Receives a vacuum pump's oily exhaust, stores 2 L of oil and houses the mist filters. Origin: centre of the tank's joint face toward the cylinder; x toward the motor, y away from the cylinder, z up.

- Cylinder: opening 96 × 68; M8 at x ±54, z ±51.
- Two filters Ø72 × 250 along x, spigots Ø36, shoulders at (206, 40 and 118, 102); withdrawn at x = −65. A leaf spring 85 long holds each with 120 N; it stands upright and bears behind the upper and lower edges of the tank's mouth.
- Exhaust cover there, centre (79, 102): M6 at (±81, 43), (0, ±46), (±67, −39).
- Service cover, centre (311.5, 61, −21.5): M6 at y ±49, z 0, ±72. Carries a baffle 69 wide.
- Float valve Ø36 at (−65, 81, 20), M5 at y ±27; receives the filters' oil.
- Rear, y = 125: sight glass G3/4 (220, −56), drain M20×1.5 (270, −91.5).
- M8 foot (122, 155, −115).
- M10 eye bolt (144, −19, 146): 720 N upward.
- 0.4 bar, oil-tight.
- Room: y to 217, z −130 to 200.
- 3,000 yearly.

Oil and filters need separate rooms, and the gas must pass from one to the other only through the filters. One casting gives both rooms without inner joints. Its hollows are wider than their openings, so a sand core forms them, held through those openings. The outside comes from a permanent die, which 3,000 a year pay for. A356 casts tightly and keeps the tank light.

- **Sump:** 102 × 363 inside, so 2 L stand about 54 deep, some 16 below the cylinder's opening. The floor falls 2 toward the drain.
- **Walls:** 5 thick, ends 6. At 0.4 bar the sump's front, 154 high, sees 0.04 × 154² / (2 × 5²) = 19 MPa.
- **Filters:** the mouth, 153 × 75, passes both with 1.5 to spare. A 10 mm bulkhead holds their spigots.
- **Rails:** two under each filter guide it to its bore. They stop 6 short of the walls, so caught oil drains round them to the float's pocket.
- **Threads:** those for covers, cylinder and eye bolt end blind in bosses, so they cannot leak.

The model, in CadQuery:

```python
"""Separator tank. The origin lies on the floor under the pump's shaft; the brief's origin is at (0, 123, 130) here, and the axes point the same ways."""

from math import radians, sqrt, tan
import cadquery as cq

AXIS_Z = 138
DRAFT, CAST_R = 1, 3
DIE_STOCK = 1.5
SMALL_SPOT_DEPTH = 1
DRILL_POINT = 140
TAP_RUN_OUT = 3
GASKET_T = 1
PITCH = {4: 0.7, 5: 0.8, 6: 1, 8: 1.25, 10: 1.5}
CLEAR = {4: 4.5, 5: 5.5, 6: 6.6, 8: 9}
GLASS_THREAD = (26.44, 1.814)
PLUG_THREAD = (20, 1.5)
OFFSET = (-8, -6)  # of the bore from the shaft: 10 in all
BORE_Y, BORE_Z = OFFSET[0], AXIS_Z + OFFSET[1]
CHEST_H = -2
CHEST_SIZE = (96, 68)
CHEST_R = 8
FLANGE_V = 130
FLANGE_SIZE = (128, 122)
FLANGE_R = 6
FLANGE_BOLTS = [(x, h) for x in (-54, 54) for h in (-51, 51)]
CHEST_Z = BORE_Z + CHEST_H
FLANGE_Y = BORE_Y + FLANGE_V
TANK_FROM, TANK_TO = -65, 310
TANK_WALL, END_WALL, THREAD_WALL = 5, 6, 4.5
TANK_FRONT, TANK_BACK, TANK_TOP, TANK_EAVE, TANK_WAIST, ROOF_BEVEL, ROOF_RISE = 112, 292, 291, 279, 204, 10, 3
SUMP_FRONT, SUMP_BACK, SUMP_Z, SUMP_FALL, SHELF_Z = 128, 240, 22, 2, 186
TANK_Y, SUMP_Y, SUMP_TOP, TANK_PARTING = (TANK_FRONT + TANK_BACK) / 2, (SUMP_FRONT + SUMP_BACK) / 2, SHELF_Z - TANK_WALL, SUMP_BACK - CAST_R
TANK_RIB_X, TANK_RIB_STEP, TANK_RIBS, TANK_RIB_ZS, TANK_RIB_W, TANK_RIB_H = -20.5, 25.5, 12, (219, 271), 8, 4
EYE_X, BADGE_X, EYE_Z, EYE_FACE, EYE_BOSS_D = 144, 234.5, 276, 104, 26
FILTER_YS = (163, 241)
FILTER_Z = 232
FILTER_D = 72
FILTER_SPIGOT = 36
BULKHEAD_X = 206
BULKHEAD_T = 10
RAIL_SPAN, RAIL_PLAY, RAIL_DRAIN = 38, 0.5, 6  # two rails lead each filter to its bore; oil drains round their ends
FLOAT_THROAT, FLOAT_ROOF = (56, 26), 8  # between the rails, down to the float
MOUTH_SIZE, HATCH_Z, HATCH_SIZE, HATCH_R, HATCH_PROUD = (153, 75), 108.5, (82, 145), 8, 1.5
GLASS_AT, DRAIN_AT, BACK_BOSS = (220, 74), (270, 38.5), 8
BACK_PORTS = [(GLASS_AT, 40, GLASS_THREAD), (DRAIN_AT, 29, PLUG_THREAD)]  # place, boss, thread
CLAMP_LUGS, CLAMP_LUG_D, CLAMP_LUG_T = [(x, TANK_PARTING, SUMP_Z - 9) for x in (-30, 235)], 16, 6  # hold the casting on the mill, and are thin enough to freeze with the floor
HATCH_X, TANK_PAD_Y, TANK_PAD_CUT = TANK_TO + HATCH_PROUD, FLANGE_Y + GASKET_T, [size + 2 * DIE_STOCK for size in FLANGE_SIZE]
SERVICE_X = HATCH_X + GASKET_T
COVER_SCREWS = [(-81, 43), (0, 46), (81, 43), (67, -39), (0, -46), (-67, -39)]
SERVICE_SIZE = (112, 171)
SERVICE_SCREWS = [(y, z) for y in (-49, 49) for z in (-72, 0, 72)]
TRAY_L = 92
RISER_SIZE = (68, 46)
FLOAT_Y = 204
FLOAT_Z = 150
FLOAT_BORE = 36
FLOAT_SCREW = 27
FLOAT_TO = 62
FOOT_D = 30
FOOT_H = 15
TANK_FOOT, FOOT_THREAD_L, OUTRIGGER_ROOT, OUTRIGGER_TOP = (122, 278), 14, 10, 82
X, Y, Z = cq.Vector(1, 0, 0), cq.Vector(0, 1, 0), cq.Vector(0, 0, 1)
SIDES = (1, -1)


def across_x(x):
    """A workplane with (y, z) coordinates; its normal is +X."""
    return cq.Workplane("YZ", origin=(x, 0, 0))


def across_y(y):
    """A workplane with (x, z) coordinates; its normal is -Y."""
    return cq.Workplane("XZ", origin=(0, y, 0))


def group(shapes):
    """Separate bodies, held as one."""
    return cq.Workplane(obj=cq.Compound.makeCompound(shapes))


def boss(places, way, d, length, draft=0):
    """Round bosses; with draft, d holds at the top."""
    if draft:
        root = d / 2 + length * tan(radians(draft))
        return group([cq.Solid.makeCone(root, d / 2, length, cq.Vector(at), way) for at in places])
    return group([cq.Solid.makeCylinder(d / 2, length, cq.Vector(at), way) for at in places])


def core_hole(d, pitch):
    return round(d - pitch + 0.01, 1)


def tap(places, way, d, depth):
    """Blind coarse threads, ending in the drill's point."""
    core, end = core_hole(d, PITCH[d]), depth + TAP_RUN_OUT * PITCH[d]
    ends = [cq.Vector(at) + way * end for at in places]
    point = boss(ends, way, 0, core / 2 / tan(radians(DRILL_POINT / 2)), DRILL_POINT / 2)
    return boss(places, way, d, depth).union(boss(places, way, core, end)).union(point)


def block(xs, ys, zs, r):
    """A box between limits, with all its edges round."""
    centre = tuple(sum(ends) / 2 for ends in (xs, ys, zs))
    return cq.Workplane(origin=centre).box(*(abs(b - a) for a, b in (xs, ys, zs))).edges().fillet(r)


def rounded(work, corners, r, inset=0):
    """Draws an anticlockwise polygon with round corners; when it is set in, the corners keep their centres."""
    points = [cq.Vector(*corner) for corner in corners]
    arcs = []
    for last, at, following in zip(points[-1:] + points[:-1], points, points[1:] + points[:1]):
        a, b = Z.cross((at - last).normalized()), Z.cross((following - at).normalized())  # inward normals
        turn = r if a.cross(b).z > 0 else -r
        centre = at + (a + b) * (turn / (1 + a.dot(b)))
        arcs.append([centre - way * (turn - inset) for way in (a, (a + b).normalized(), b)])
    work = work.moveTo(arcs[-1][2].x, arcs[-1][2].y)
    for start, middle, end in arcs:
        work = work.lineTo(start.x, start.y).threePointArc((middle.x, middle.y), (end.x, end.y))
    return work.close()


def prism(work, corners, amount, r=0, draft=0):
    """Extrudes a polygon from its plane, and drafts the sides."""
    if not r:
        return work.polyline(corners).close().extrude(amount)
    outline = rounded(work, corners, r)
    if not draft:
        return outline.extrude(amount)
    inset = abs(amount) * tan(radians(draft))
    return rounded(outline.workplane(offset=amount), corners, r, inset).loft(ruled=True)


def pad(work, at, size, r, amount, draft=0):
    """A rectangle with round corners, raised from a plane."""
    corners = [(at[0] + i * size[0] / 2, at[1] + j * size[1] / 2) for i, j in ((-1, -1), (1, -1), (1, 1), (-1, 1))]
    return prism(work, corners, amount, r, draft)


def cast_on(body, feature, r=2, cut=False):
    """Adds a feature to a body, or takes it away, and fillets the edges where the two meet."""
    joined = body.cut(feature) if cut else body.union(feature)
    old = cq.Compound.makeCompound(body.edges().vals() + feature.edges().vals())

    def is_new(edge):
        return old.distance(cq.Vertex.makeVertex(*edge.positionAt(0.4).toTuple())) > 0.01

    return joined.edges().filter(is_new).fillet(r)


FILTER_SEATS = [cq.Vector(BULKHEAD_X, y, FILTER_Z) for y in FILTER_YS]
TANK_THREADS = {  # places, way, size, depth
    "exhaust cover": ([(TANK_FROM, TANK_Y + y, FILTER_Z + z) for y, z in COVER_SCREWS], X, 6, 12),
    "service cover": ([(HATCH_X, SUMP_Y + y, HATCH_Z + z) for y, z in SERVICE_SCREWS], -X, 6, 13),
    "float valve": ([(TANK_FROM, FLOAT_Y + side * FLOAT_SCREW, FLOAT_Z) for side in SIDES], X, 5, 11),
    "cylinder": ([(x, TANK_PAD_Y, CHEST_Z + h) for x, h in FLANGE_BOLTS], Y, 8, 17),
    "eye bolt": ([(EYE_X, EYE_FACE, EYE_Z)], Y, 10, 20),
}


def tank_outline():
    """Seen from the front: the roof falls to the cover at one end, and is hipped at the other."""
    left, top = TANK_FROM - DIE_STOCK, TANK_TOP + 6
    return [(left, 0), (TANK_TO, 0), (TANK_TO, TANK_EAVE - 3), (TANK_TO - 14, top), (TANK_FROM + 18, top), (TANK_FROM + 6, TANK_TOP - 4.7), (left, TANK_TOP - 5)]


def lump(section, outline):
    """What a (y, z) section along the tank and an (x, z) outline across it have in common."""
    common = prism(across_x(2 * TANK_FROM), section, 2 * TANK_TO).intersect(prism(across_y(0), outline, -2 * TANK_BACK))
    return common.edges().filter(lambda e: e.Center().x > TANK_FROM).fillet(CAST_R)


def tank_rib():
    """A rib of the front wall, on a plate that sinks into the wall."""
    (toe, shoulder), root = TANK_RIB_ZS, TANK_EAVE - 1.5
    middle, length = (toe + TANK_TOP) / 2, TANK_TOP - toe
    inset = TANK_RIB_H * tan(radians(15))
    plate = cq.Workplane("XZ", origin=(0, 0, middle)).rect(TANK_RIB_W + 3, length + 3).extrude(-1)
    foot = cq.selectors.BoxSelector(
        (-TANK_RIB_W / 2 - 1, -0.1, middle - length / 2 - 1), (TANK_RIB_W / 2 + 1, 0.1, middle + length / 2 + 1)
    )
    rib = (
        cq.Workplane("XZ", origin=(0, 0, middle))
        .slot2D(length, TANK_RIB_W, 90)
        .workplane(offset=TANK_RIB_H)
        .slot2D(length - 2 * inset, TANK_RIB_W - 2 * inset, 90)
        .loft(ruled=True)
        .edges("<Y")
        .fillet(2)
        .union(plate)
        .edges(foot)
        .fillet(1.5)
    )
    slope = cq.Plane(origin=(0, 0, root), xDir=(1, 0, 0), normal=(0, shoulder - root, TANK_RIB_H))
    return rib.cut(cq.Workplane(slope).rect(2 * length, 2 * length).extrude(length))  # it runs out into the roof's bevel


def tank_casting():
    """The outside as cast. The die opens to front and back, and parts on the rear edges of floor and roof; slides form the ends."""
    section = [(SUMP_FRONT, SUMP_Z), (SUMP_BACK, SUMP_Z - SUMP_FALL), (SUMP_BACK, SUMP_TOP - 4), (TANK_BACK - 26, SUMP_TOP - 3), (TANK_BACK, TANK_WAIST),
               (TANK_BACK, TANK_EAVE + ROOF_RISE), (TANK_BACK - ROOF_BEVEL, TANK_TOP + ROOF_RISE), (TANK_FRONT + ROOF_BEVEL, TANK_TOP), (TANK_FRONT, TANK_EAVE),
               (TANK_FRONT, TANK_WAIST), (SUMP_FRONT, TANK_WAIST - 16)]
    foot_x, foot_y = TANK_FOOT

    # bosses for the cylinder, the sight glass, the drain, the eye bolt and a badge
    bosses = pad(across_y(SUMP_FRONT + 1), (0, CHEST_Z), FLANGE_SIZE, FLANGE_R, SUMP_FRONT + 1 - TANK_PAD_Y + DIE_STOCK, 2 * DRAFT)
    for (x, z), d, _ in BACK_PORTS:
        bosses = bosses.union(boss([(x, TANK_PARTING, z)], Y, d, CAST_R + BACK_BOSS + DIE_STOCK, 3 * DRAFT))
    for x, stock in ((EYE_X, SMALL_SPOT_DEPTH), (BADGE_X, 0)):
        root = TANK_FRONT + ROOF_BEVEL + 1
        bosses = bosses.union(boss([(x, root, EYE_Z)], -Y, EYE_BOSS_D, root - EYE_FACE + stock, 2 * DRAFT))

    # sole, boss and rib over the foot
    half = [(FOOT_D / 2 + 1, FOOT_H - DIE_STOCK - 1), (FOOT_D / 2 + 1, FOOT_H + 9), (10, FOOT_H + 11), (9, FOOT_H + 24), (3.5, FOOT_H + 28), (3.5, OUTRIGGER_TOP + 8)]
    outline = [(foot_x + side * x, z) for side in SIDES for x, z in half[::side]]
    outrigger = prism(across_y(TANK_PARTING), outline, OUTRIGGER_ROOT, 2.5, DRAFT).union(
        prism(across_y(TANK_PARTING), outline, TANK_PARTING - TANK_BACK, 2.5, DRAFT)
    )

    casting = cast_on(lump(section, tank_outline()), bosses)
    casting = cast_on(casting, outrigger)
    casting = casting.cut(
        prism(across_x(foot_x - FOOT_D), [(SUMP_BACK, OUTRIGGER_TOP), (foot_y + 6, FOOT_H + 25), (TANK_BACK, FOOT_H + 10), (TANK_BACK, HATCH_Z), (SUMP_BACK, HATCH_Z)], 2 * FOOT_D)
    )
    rib = tank_rib().val()
    casting = casting.union(
        group([
            rib.moved(cq.Location((TANK_RIB_X + TANK_RIB_STEP * k, y, 0), (0, 0, 1), turn))
            for y, turn in ((TANK_FRONT, 0), (TANK_BACK, 180))
            for k in range(TANK_RIBS)
        ])
    )

    # pad of the service cover, cored ports and clamping lugs
    casting = casting.union(
        pad(across_x(TANK_TO - CAST_R), (SUMP_Y, HATCH_Z), [size - 0.4 for size in SERVICE_SIZE], HATCH_R, CAST_R + HATCH_PROUD + DIE_STOCK, 2 * DRAFT)
    )
    for (x, z), _, (d, _) in BACK_PORTS:
        casting = casting.cut(boss([(x, SUMP_BACK + BACK_BOSS + DIE_STOCK, z)], -Y, d - 7, DIE_STOCK + BACK_BOSS + TANK_WALL, 3 * DRAFT))
    for x, y, z in CLAMP_LUGS:
        apex, flank = z - CLAMP_LUG_D / sqrt(2), 40
        lug = prism(across_y(y), [(x, apex), *[(x + side * flank, apex + flank) for side in SIDES]], CLAMP_LUG_T, CLAMP_LUG_D / 2, 2 * DRAFT)
        under_floor = cq.selectors.NearestToPointSelector((x, y - CLAMP_LUG_T, SUMP_Z - SUMP_FALL))
        casting = (
            casting.union(lug)
            .edges(under_floor)
            .fillet(2)
            .cut(boss([(x, y - CLAMP_LUG_T, z)], Y, CLEAR[6], CLAMP_LUG_T, 2 * DRAFT))
        )
    return casting


def with_thread_bosses(room):
    # Bosses keep the tank's threads blind; one that stands near a wall runs into it
    box, near = room.val().BoundingBox(), 12
    limits = [(box.xmin, box.xmax), (box.ymin, box.ymax), (box.zmin, box.zmax)]
    core = room
    for places, way, d, depth in TANK_THREADS.values():
        half = d / 2 + THREAD_WALL
        for at in places:
            end = (cq.Vector(at) + way * (depth + 2 * PITCH[d])).toTuple()
            spans = [(min(ends) - half, max(ends) + half) for ends in zip(at, end)]
            if all(a < high and b > low for (a, b), (low, high) in zip(spans, limits)):
                lug = block(*[(a - 2 * near * (a < low + near), b + 2 * near * (b > high - near)) for (a, b), (low, high) in zip(spans, limits)], half - 1)
                if room.val().intersect(lug.val()).Volume() > 0:
                    core = cast_on(core, lug, cut=True)
    return core


def filter_rails():
    # Their round backs carry the filters' end caps
    r, start, end = TANK_WALL / 2, TANK_FROM + END_WALL + RAIL_DRAIN, BULKHEAD_X - RAIL_DRAIN
    top = FILTER_Z - sqrt((FILTER_D / 2 + RAIL_PLAY + r) ** 2 - (RAIL_SPAN / 2) ** 2) + r
    middles = [y + side * RAIL_SPAN / 2 for y in FILTER_YS for side in SIDES]
    return group([block((start, end), (middle - r, middle + r), (SHELF_Z - CAST_R, top), r - 0.1).val() for middle in middles])


def tank_core(prints=5):
    # Filter chamber, bulkhead, riser, sump and float pocket, printed through every opening
    w, left, right, behind = TANK_WALL, TANK_FROM + END_WALL, TANK_TO - END_WALL, BULKHEAD_X + BULKHEAD_T
    chamber = [(SUMP_FRONT + 9, SHELF_Z), (TANK_BACK - 25, SHELF_Z), (TANK_BACK - w, TANK_WAIST + 2), (TANK_BACK - w, TANK_EAVE + ROOF_RISE - 2),
               (TANK_BACK - ROOF_BEVEL - 2.5, TANK_TOP + ROOF_RISE - w), (TANK_FRONT + ROOF_BEVEL + 2.5, TANK_TOP - w), (TANK_FRONT + w, TANK_EAVE - 2), (TANK_FRONT + w, TANK_WAIST + 2)]
    sump = [(SUMP_FRONT + w, SUMP_Z + w), (SUMP_BACK - w, SUMP_Z + w - SUMP_FALL), (SUMP_BACK - w, SUMP_TOP), (SUMP_FRONT + w, SUMP_TOP)]
    pocket = (left + FLOAT_TO + 22, FLOAT_Y - FLOAT_SCREW + 3, FLOAT_Z - FLOAT_BORE / 2 - 4)  # its far end, front and floor
    pocket_wall = block((TANK_FROM - w, pocket[0] + w), (pocket[1] - w, TANK_BACK), (pocket[2] - w, TANK_TOP), CAST_R + w)
    oil_room = cast_on(lump(sump, [(left, 0), (right, 0), (right, TANK_TOP), (left, TANK_TOP)]), pocket_wall, 2.5, cut=True)
    float_room = block((left, pocket[0]), (pocket[1], SUMP_BACK - w), (pocket[2], SHELF_Z - FLOAT_ROOF), CAST_R)
    filter_room = lump(chamber, [(left, 0), (BULKHEAD_X, 0), (BULKHEAD_X, TANK_TOP), (left + 13, TANK_TOP), (left, TANK_EAVE + 0.5)])
    riser = lump(chamber, [(behind, 0), (right, 0), (right, TANK_EAVE - 6), (right - 11, TANK_TOP), (behind, TANK_TOP)])

    core = cast_on(filter_room, filter_rails(), cut=True).intersect(with_thread_bosses(filter_room))
    for room in (oil_room, float_room, riser):
        core = core.union(with_thread_bosses(room))
    openings = [
        pad(cq.Workplane(origin=(0, 0, SHELF_Z)), (pocket[0] - w - FLOAT_THROAT[0] / 2, TANK_Y), FLOAT_THROAT, HATCH_R, -FLOAT_ROOF),
        pad(cq.Workplane(origin=(0, 0, SUMP_TOP)), (SERVICE_X - TRAY_L / 2, SUMP_Y), RISER_SIZE, HATCH_R, w),
        across_x(left).center(TANK_Y, FILTER_Z).slot2D(*MOUTH_SIZE).extrude(-END_WALL - prints),
        pad(across_x(right - CAST_R), (SUMP_Y, HATCH_Z), HATCH_SIZE, HATCH_R, CAST_R + END_WALL + prints),
        pad(across_y(SUMP_FRONT + w), (0, CHEST_Z), CHEST_SIZE, CHEST_R, SUMP_FRONT + w - TANK_PAD_Y + prints, 2 * DRAFT),
        boss(FILTER_SEATS, X, FILTER_SPIGOT - 2 * DIE_STOCK, BULKHEAD_T),
        boss(FILTER_SEATS, X, FILTER_SPIGOT - 2 * DIE_STOCK, 2 * DIE_STOCK, 45),  # the flare leads the filters' O-rings in
        boss([(left, FLOAT_Y, FLOAT_Z)], -X, FLOAT_BORE - 2 * DIE_STOCK, END_WALL + prints),
    ]
    for opening in openings:
        core = core.union(opening)
    return core


tank = tank_casting().cut(tank_core())

# faces
tank = (
    tank.cut(boss([(TANK_FROM, TANK_Y, FLOAT_Z)], -X, 2 * TANK_TOP, 5))
    .cut(boss([(HATCH_X, SUMP_Y, HATCH_Z)], X, TANK_TOP, 5))
    .cut(pad(across_y(TANK_PAD_Y), (0, CHEST_Z), TANK_PAD_CUT, 9, 5))
    .cut(boss([(EYE_X, EYE_FACE, EYE_Z)], -Y, 2 * EYE_BOSS_D, 5))
    .cut(boss([(*TANK_FOOT, FOOT_H)], -Z, 120, 5))
    .cut(boss([(x, SUMP_BACK + BACK_BOSS, z) for (x, z), *_ in BACK_PORTS], Y, 50, 5))
)

# threads, and the bores for filters and float valve
for row in TANK_THREADS.values():
    tank = tank.cut(tap(*row))
tank = (
    tank.cut(tap([(*TANK_FOOT, FOOT_H)], Z, 8, FOOT_THREAD_L))
    .cut(boss(FILTER_SEATS, X, FILTER_SPIGOT, BULKHEAD_T))
    .cut(boss([(TANK_FROM, FLOAT_Y, FLOAT_Z)], X, FLOAT_BORE, END_WALL))
)
for (x, z), _, size in BACK_PORTS:
    tank = tank.cut(boss([(x, SUMP_BACK + BACK_BOSS, z)], -Y, size[0], BACK_BOSS + TANK_WALL + CAST_R))

result = tank
```
